The stator core of a 5.5 kW servo motor is a stack of identical sheets, 55 mm long, with 110 to a motor. Design the sheet.

- Outside: an aluminium housing bored to 200 H7 grips the stack and warms by 80 K.
- Four screw points, 5.5 across and 90° apart, reach in to a radius of 98 to stop the stack turning under 70 N m.
- Inside: an eight-pole rotor, 122.4 across, with an air gap of 0.8.
- Twelve coils, one on each tooth, of 72 turns of 1.18 mm wire. They are wound in place by a needle that needs a way 3.8 wide.
- Peak flux: 1.42 mWb through a tooth and 0.82 mWb along the ring behind it, at 133 Hz.
- The press yields one piece per stroke.
- 330,000 sheets a year.

At one piece per stroke, a whole ring needs a twelfth of the strokes that single teeth would. It is stamped from 0.5 mm M400-50A, and the strip's varnish bonds the stack in a heated choke under the die.

Flux sets the iron. Teeth 19 wide carry 1.42e-3 / (0.019 x 0.055) = 1.36 T. The ring is 10.1 at its thinnest, behind the slots, and carries 1.48 T. What remains is about 239 mm² of slot for each coil side, of which bare copper takes 72 x 1.09 = 79 mm²; the rest goes to insulation, the gaps between the wires and the needle's way.

The bore is 124 for the air gap, and the slot mouths are 4 wide to pass the needle. The outside is 200.3, so the housing grips by 0.3, of which warming takes 0.18. Grooves 6 wide, down to a radius of 98, take the screw points. There is one behind every tooth, so the stack fits in any of twelve positions.

The part in CadQuery (millimetres):

```python
"""Stator sheet."""

from math import cos, radians, sin, tan
import cadquery as cq

DRAFT = 1.5
REAR_BORE = 200
SHEET_T = 0.5
TEETH, STATOR_BORE, SHRINK_FIT = 12, 124, 0.3  # 80 K of warming take 0.18 off the fit
TOOTH_W, SHOE_R, YOKE_R, SLOT_MOUTH, BACK_GROOVE_W, BACK_GROOVE_R = 19, 65, 87, 4, 6, 98


def polar(r, angle):
    return r * cos(radians(angle)), r * sin(radians(angle))


def lean(height, angle=DRAFT):
    return height * tan(radians(angle))


SLOT_ANGLE = 180 / TEETH


def across_slot(points):
    """The points of one side of the slot, mirrored to its other side and in the opposite order."""
    c, s = polar(1, 2 * SLOT_ANGLE)
    return [(x * c + y * s, x * s - y * c) for x, y in points[::-1]]


def slot_side(x, gap):
    """The point at x that lies half a gap off the middle of the slot."""
    return x, lean(x, SLOT_ANGLE) - gap / 2 / cos(radians(SLOT_ANGLE))


SLOT_FLANK = [(SHOE_R, TOOTH_W / 2), (YOKE_R, TOOTH_W / 2)]


def slot_line():
    """The slot between the teeth at 0 and 30 degrees, from its mouth round to its mouth."""
    side = [slot_side(STATOR_BORE / 2 - 5, SLOT_MOUTH), slot_side(SHOE_R, SLOT_MOUTH), *SLOT_FLANK]
    return [*side, slot_side(YOKE_R, 0), *across_slot(side)]


def make_stator_sheet():
    slot = cq.Workplane("XY").polyline(slot_line()).close().extrude(SHEET_T).val()
    slots = (
        cq.Workplane("XY")
        .polarArray(0, 0, 360, TEETH)
        .eachpoint(lambda loc: slot.moved(loc))
    )
    return (
        cq.Workplane("XY")
        .circle((REAR_BORE + SHRINK_FIT) / 2)
        .circle(STATOR_BORE / 2)
        .extrude(SHEET_T)
        .cut(slots)
        .polarArray(BACK_GROOVE_R + 3, 0, 360, TEETH)
        .rect(6, BACK_GROOVE_W)
        .cutThruAll()
    )


result = make_stator_sheet()
```
